This part closes a box of 24 small compartments, swings right back, and must hold shut in any position. Positions in mm from the plan centre, y toward the hinge, z = 0 at the ledge it lands on.

- Tray rim: 347 x 220 outside, corners 8, wall 1.5, top at z = 7. Level with it are long walls at y = 0, ±54.5 and cross plates at x = 0, ±57.5, ±115. Beads must not cross over them.
- Ledge: 2.2 wide.
- Hinge claws at x = ±85: bore 3.3 on y = 114.2, z = -8; a hook 8 wide in the middle, cradles 6 wide at ±18 from it.
- Catch bars at x = ±85: 14 wide, out to y = -113.8. The bead beneath spans y = -112.5 to -113.8, underside z = -15.8.
- Upside down it carries 25 N; stacked, 58 N from a foot 1.5 high round its edge.
- Fastening takes at most 30 N by finger, for 5,000 openings.
- Contents visible; 100,000 a year.

Separate latches and hinge rods would each add pieces, so I mould them all into one lid of clear polypropylene, which can fold on a thin film.

The 1.6 mm panel has a sunk field, 286 x 160 mm, whose step stiffens it and which lies 0.1 mm above the walls. Ribs under the raised margin continue that close gap to the rim. Upside down, the 25 N would still bulge that panel alone by about 4 mm in the middle, and its edge, held only at two latches and two hinges, would sag as well, so beads would cross over the walls. So the skirt runs on upward as a border, 10.5 mm above the panel's edge, and ribs on top of the panel run from border to border over the long walls and cross plates, 1 mm thick at the root, 12 mm high on the field and joined by a ring round the gate. The panel itself stays close over the tray's rim.

A rib with its 57.5 mm of panel (560 mm⁴, E 1,300 MPa) bows 5 x 0.0193 x 217⁴ / (384 x 1,300 x 560) = 0.8 mm, and the outermost ribs sink 0.2 mm with the edge. Skirt and border (740 mm⁴), with 0.036 N/mm on each long side, sag by 0.036 x (88.5⁴ / 8 + 88.5 x (88.5² x 170 / 4 - 170³ / 24)) / (1,300 x 740) = 0.7 mm at the corners, and the lid's ends bow 0.3 mm more between them. Either makes 1.0 mm; with the 0.1 mm gap and 0.15 mm of play in the hinges that is 1.25 mm, less than a small seed bead of 1.5 mm.

In a stack the foot stands on the 16 ends of the ribs, with 3.6 N on each. Swung right back, the lid lies on a table at 184° and would meet the tray's wall only at 195°. The ribs grip the gate's half of the mould, so that half needs ejectors too. Border and ribs cost some 34 g more polypropylene and keep the panel thin enough to see through.

Two flaps hang on films 0.3 mm thick and 35 mm wide. A quarter of the 25 N and the lid's own weight, about 7 N, puts 0.7 MPa in a film. Each lip pulls under the catch's bead, and a 0.9 mm barb clicks behind it while the flap's 1 mm neck bows. A window in the flap lets the mould reach the barb.

The 3 mm pins sit on four leaves each, with gaps for the claws. Two nubs keep the tray's front wall from bowing far inward.

The part in CadQuery (millimetres):

```python
"""Lid."""

from math import cos, radians, sin, tan
import cadquery as cq

COLUMNS, ROWS = 6, 4
PITCH_X, PITCH_Y = 57.5, 54.5
STATIONS = [(i - COLUMNS / 2) * PITCH_X for i in range(1, COLUMNS)]
WEB_YS = [(i - ROWS / 2) * PITCH_Y for i in range(1, ROWS)]
FITTING_XS = (-85, 85)  # hinges and latches
LUG_DRAFT = 3  # lugs, where one mould half passes the other
ROOT = 0.5  # how far a lug reaches into its wall
DIMPLE_D, DRILL_POINT = 2.8, 118  # where the sprue is drilled off, in the middle of the lid
WALL = 1.5
WEB_T = 1  # the three long walls, at their tops
TRAY_L = COLUMNS * PITCH_X - WEB_T + 2 * WALL
TRAY_W = ROWS * PITCH_Y - WEB_T + 2 * WALL
CORNER_R = 8
RIM_Z, LEDGE_Z = 57, 50
LEDGE_W = 2.2
LID_T, SKIRT_T, SKIRT_DRAFT = 1.6, 1.4, 1
SKIRT_LEAD = 0.5  # chamfer inside the skirt's edge
SEAL_GAP = 0.1  # over the tops of walls and dividers
EDGE_R = 2
LID_L, LID_W = TRAY_L + 2 * LEDGE_W, TRAY_W + 2 * LEDGE_W
CEILING = RIM_Z - LEDGE_Z + SEAL_GAP
CROWN = 1.5  # the margin rises so far to the field, which is sunk by as much
FIELD_L, FIELD_W, FIELD_R, STEP_ANGLE = 286, 160, 8, 30
SEAL_RIB_T, SEAL_RIB_GAP = 1, 4  # ribs under the margin end so far inside the lid's edge
TOP_RIB_T, TOP_RIB_H, TOP_RIB_DRAFT = 1, 12, 0.5  # ribs on top, at their roots on the field; they keep the lid from bulging upside down
GATE_WELL_D = 12  # room for the sprue and its drill, in a ring that joins the middle ribs
PEG_D, PEG_H, PEG_Y, PEG_TAPER = 3, 3, 5, 10
NUB_T, NUB_L, NUB_H = 1.4, 4, 4
GUIDE_GAP = 0.5  # pegs and nubs to the tray's wall
PIN_D, PIN_L, PIN_OUT = 3, 54, 2
HINGE_Y, HINGE_Z = LID_W / 2 + PIN_OUT, 42
PIN_DROP = LEDGE_Z - HINGE_Z
CRADLE_X = 18
CRADLE_W = 6
HOOK_W = 8
LEAF_T, LEAF_H, END_PLAY = 2, 15, 0.5
CATCH_W, CATCH_Z, CATCH_OUT, CATCH_T = 14, 37, 3.8, 1.6
BEAD_W = 1.3
BEAD_H = 1.2
FILM_T, FILM_L, FILM_R, FILM_OUT = 0.3, 2.2, 0.5, 2
FLAP_DROOP = 15
FLAP_PLACE = cq.Location((0, -LID_W / 2, 0), (1, 0, 0), FLAP_DROOP) * cq.Location((0, -FILM_OUT, 0))
FILM = cq.Vector(*FLAP_PLACE.toTuple()[0])
FLAP_W, FLAP_L, KINK_W = 35, 17, 24
FLAP_T, NECK_T, NECK_L, NECK_BLEND = 1.5, 1, 9, 4  # the thin neck bows as the latch's spring
TAB_L, TAB_W, TAB_R, TAB_ANGLE = 6, 22, 2, 15
TIP_Y, TIP_Z = -FLAP_L - TAB_L * cos(radians(TAB_ANGLE)), TAB_L * sin(radians(TAB_ANGLE))
LIP_T, LIP_H, WING_H = 1.4, 4, 2.5
BARB_W, BARB_H, BARB_LAND = 8, 0.9, 0.3  # springs over the catch's bead
RAMP_ANGLE, HOLD_ANGLE = 17, 55  # to the lip, which makes 27 and 45 to the way that the barb swings
WINDOW_L = 1.8  # lets the mould reach the barb
LIP_Y = CATCH_Z - CATCH_T - BEAD_H - LEDGE_Z - FILM.z  # the lip's bearing face, from the film; latched, it lies on the bead
BARB_Z = FILM.y + TRAY_W / 2 + CATCH_OUT - BEAD_W
CREST_Z = BARB_Z - BARB_H / tan(radians(HOLD_ANGLE))


def outline(inset, z):
    """The tray's plan at height z, so far inside its widest line."""
    plan = cq.Workplane("XY", origin=(0, 0, z)).rect(TRAY_L - 2 * CORNER_R, TRAY_W - 2 * CORNER_R)
    return plan.offset2D(CORNER_R - inset)


def field(offset, z):
    """The lid's sunk field at height z, so far outside its edge."""
    plan = cq.Workplane("XY", origin=(0, 0, z)).rect(FIELD_L - 2 * FIELD_R, FIELD_W - 2 * FIELD_R)
    return plan.offset2D(FIELD_R + offset)


def crowned(inset, height, offset):
    """A block with drafted sides, so high at its edge, whose margin rises to the field."""
    shrink = height * tan(radians(SKIRT_DRAFT))
    sections = [outline(inset, 0), outline(inset + shrink, height), field(offset, height + CROWN)]
    return cq.Workplane(obj=cq.Solid.makeLoft([section.val() for section in sections], True))


def lug(side_view, width, lean=LUG_DRAFT):
    """A prism of (y, z) corners, so wide at z = 0; its sides lean outward going up."""
    reach = max(abs(v) for corner in side_view for v in corner) + 1
    heights = (min(z for _, z in side_view) - 1, max(z for _, z in side_view) + 1)
    edge = [(width / 2 + z * tan(radians(lean)), z) for z in heights]
    side = (
        cq.Workplane("YZ", origin=(-width - reach, 0, 0))
        .polyline(side_view).close()
        .extrude(2 * (width + reach))
    )
    front = (
        cq.Workplane("XZ", origin=(0, reach, 0))
        .polyline(edge + [(-x, z) for x, z in reversed(edge)]).close()
        .extrude(2 * reach)
    )
    return side.intersect(front)


def dimple():
    """A gate's dimple in a face that looks up at z = 0."""
    depth = DIMPLE_D / 2 / tan(radians(DRILL_POINT / 2))
    return cq.Workplane(obj=cq.Solid.makeCone(0, DIMPLE_D / 2, depth, pnt=cq.Vector(0, 0, -depth)))


def hinge_pin():
    """The lid's half of a hinge: a pin on four leaves, with windows between them for the claws."""
    skirt, root = -PIN_OUT, -PIN_OUT - ROOT
    leaf = [(root, PIN_DROP), (skirt, PIN_DROP), (-PIN_D / 2, 0), (LEAF_T - PIN_D / 2, 0), (skirt + LEAF_T, PIN_DROP), (root, LEAF_H)]
    spans = [(HOOK_W / 2 + END_PLAY, CRADLE_X - CRADLE_W / 2 - END_PLAY), (CRADLE_X + CRADLE_W / 2 + END_PLAY, PIN_L / 2 - END_PLAY)]
    pin = cq.Workplane("XY").cylinder(PIN_L, PIN_D / 2).rotate((0, 0, 0), (0, 1, 0), 90)
    for start, end in spans:
        for x in (-(start + end) / 2, (start + end) / 2):
            pin = pin.union(lug(leaf, end - start, -LUG_DRAFT).translate((x, 0, 0)))
    return pin


def flap():
    """A latch flap, pointing to -y from the middle of its film hinge."""
    root, back, shear = FILM_OUT + ROOT, LIP_Y - LIP_T, tan(radians(FLAP_DROOP + LUG_DRAFT))
    ramp = (LIP_H + CREST_Z - BARB_LAND) * tan(radians(RAMP_ANGLE))
    barb = [(LIP_Y, BARB_Z), (LIP_Y + BARB_H, CREST_Z), (LIP_Y + BARB_H, CREST_Z - BARB_LAND), (LIP_Y + BARB_H - ramp, -LIP_H)]
    neck = [(0, FLAP_T), (0, NECK_T), (-NECK_L, NECK_T), (-NECK_L - NECK_BLEND, FLAP_T)]
    flare = FILM_L / 2 + FLAP_T * shear  # the groove's walls open wider than the flap droops
    side = cq.Workplane("YZ", origin=(-FLAP_W, 0, 0))
    groove = (
        side.polyline([(-FILM_L / 2, FILM_T), (FILM_L / 2, FILM_T), (flare, FILM_T + FLAP_T), (-flare, FILM_T + FLAP_T)]).close()
        .extrude(2 * FLAP_W)
        .edges("|X and <Z").fillet(FILM_R)
    )
    latch = (
        cq.Workplane("YZ", origin=(-FLAP_W, 0, 0))
        .polyline([(root, 0), (root, FLAP_T), *neck, (-FLAP_L, FLAP_T), (TIP_Y, TIP_Z + FLAP_T), (TIP_Y, TIP_Z), (-FLAP_L, 0)]).close()
        .extrude(2 * FLAP_W)
        .cut(groove)
    )
    edge = [(TAB_W / 2, TIP_Y - TIP_Z * shear), (KINK_W / 2, -FLAP_L), (FLAP_W / 2, -FILM_L / 2), (FLAP_W / 2, root)]
    corners = [cq.Vector(x, y, 0) for x, y in edge + [(-x, y) for x, y in reversed(edge)]]
    plan = cq.Face.makeFromWires(cq.Wire.makePolygon(corners, close=True))
    plan = plan.fillet2D(TAB_R, cq.Workplane(obj=plan).vertices("<Y").vals())
    latch = latch.intersect(cq.Workplane(obj=cq.Solid.extrudeLinear(plan, cq.Vector(0, shear, 1) * TAB_L)))
    return (
        latch
        .union(lug([(LIP_Y, 0), (LIP_Y - WING_H * shear, -WING_H), (back, -WING_H), (back, 0)], CATCH_W))  # the lip's drafted wings
        .union(lug([(LIP_Y, 0), *barb, (back, -LIP_H), (back, 0)], BARB_W))
        .cut(lug([(LIP_Y, 0), (LIP_Y + WINDOW_L, 0), (LIP_Y + WINDOW_L + FLAP_T * shear, FLAP_T), (LIP_Y, FLAP_T)], BARB_W))
    )


top = CEILING + LID_T
room = (
    crowned(SKIRT_T - LEDGE_W, CEILING, LID_T)
    .edges().filter(lambda e: abs(e.Center().z - CEILING) < 0.01).fillet(EDGE_R - SKIRT_T)
    .cut(field(LID_T, CEILING + CROWN).extrude(-CROWN, taper=STEP_ANGLE))
)
# ribs that close the gap over long walls and dividers
long_ribs = (
    cq.Workplane("XY", origin=(0, 0, CEILING))
    .pushPoints([(0, y) for y in WEB_YS])
    .rect(LID_L - 2 * SEAL_RIB_GAP, SEAL_RIB_T)
    .extrude(CROWN)
)
cross_ribs = (
    cq.Workplane("XY", origin=(0, 0, CEILING))
    .pushPoints([(x, 0) for x in STATIONS])
    .rect(SEAL_RIB_T, LID_W - 2 * SEAL_RIB_GAP)
    .extrude(CROWN)
)
room = room.cut(long_ribs).cut(cross_ribs)

# pockets in the top, which leave a border and ribs standing on the panel
border, over = top + TOP_RIB_H - CROWN, top + TOP_RIB_H + 1  # the border's edge, and a height clear of everything
panel = crowned(-LEDGE_W, top, LID_T / 2).cut(field(0, top + CROWN).extrude(-CROWN, taper=STEP_ANGLE))
pockets = outline(SKIRT_T - LEDGE_W, over).extrude(CEILING - over, taper=SKIRT_DRAFT).cut(panel)
top_rib = lug([(-LID_L / 2, -ROOT), (LID_L / 2, -ROOT), (LID_L / 2, over), (-LID_L / 2, over)], TOP_RIB_T, -TOP_RIB_DRAFT)
for x in STATIONS:
    pockets = pockets.cut(top_rib.translate((x, 0, top)))
for y in WEB_YS:
    pockets = pockets.cut(top_rib.rotate((0, 0, 0), (0, 0, 1), 90).translate((0, y, top)))
# the ring round the gate
ring = cq.Workplane("XY", origin=(0, 0, CEILING)).circle(GATE_WELL_D / 2 + TOP_RIB_T).extrude(over, taper=TOP_RIB_DRAFT)
well = cq.Workplane("XY", origin=(0, 0, over)).circle(GATE_WELL_D / 2).extrude(top - over, taper=TOP_RIB_DRAFT)
pockets = pockets.cut(ring)

lid = (
    crowned(-LEDGE_W, border, LID_T / 2)
    .edges().filter(lambda e: abs(e.Center().z - border) < 0.01).fillet(EDGE_R)
    .cut(pockets)
    .cut(well)
    .cut(room)
)
lid = lid.newObject(lid.faces("<Z").val().innerWires()[0].Edges()).chamfer(SKIRT_LEAD)
lid = lid.cut(dimple().translate((0, 0, top)))


def pegs():
    """The plan of the pegs astride the middle wall."""
    return (
        cq.Workplane("XY", origin=(0, 0, CEILING))
        .rarray(TRAY_L - 2 * (WALL + GUIDE_GAP) - PEG_D, 2 * PEG_Y, 2, 2)
        .circle(PEG_D / 2)
    )


lid = lid.union(pegs().extrude(ROOT))  # their straight roots meet the sloping margin
lid = lid.union(pegs().extrude(-PEG_H, taper=PEG_TAPER))
for x in FITTING_XS:
    # nubs behind the front wall
    nub = lug([(0, ROOT), (ROOT, -NUB_H), (ROOT + NUB_T, -NUB_H), (NUB_L, ROOT)], NUB_T)
    lid = lid.union(nub.translate((x, WALL + GUIDE_GAP - TRAY_W / 2, CEILING)))
    lid = lid.union(hinge_pin().translate((x, HINGE_Y, -PIN_DROP)))
    lid = lid.union(cq.Workplane(obj=flap().val().moved(cq.Location((x, 0, 0)) * FLAP_PLACE)))

result = lid
```
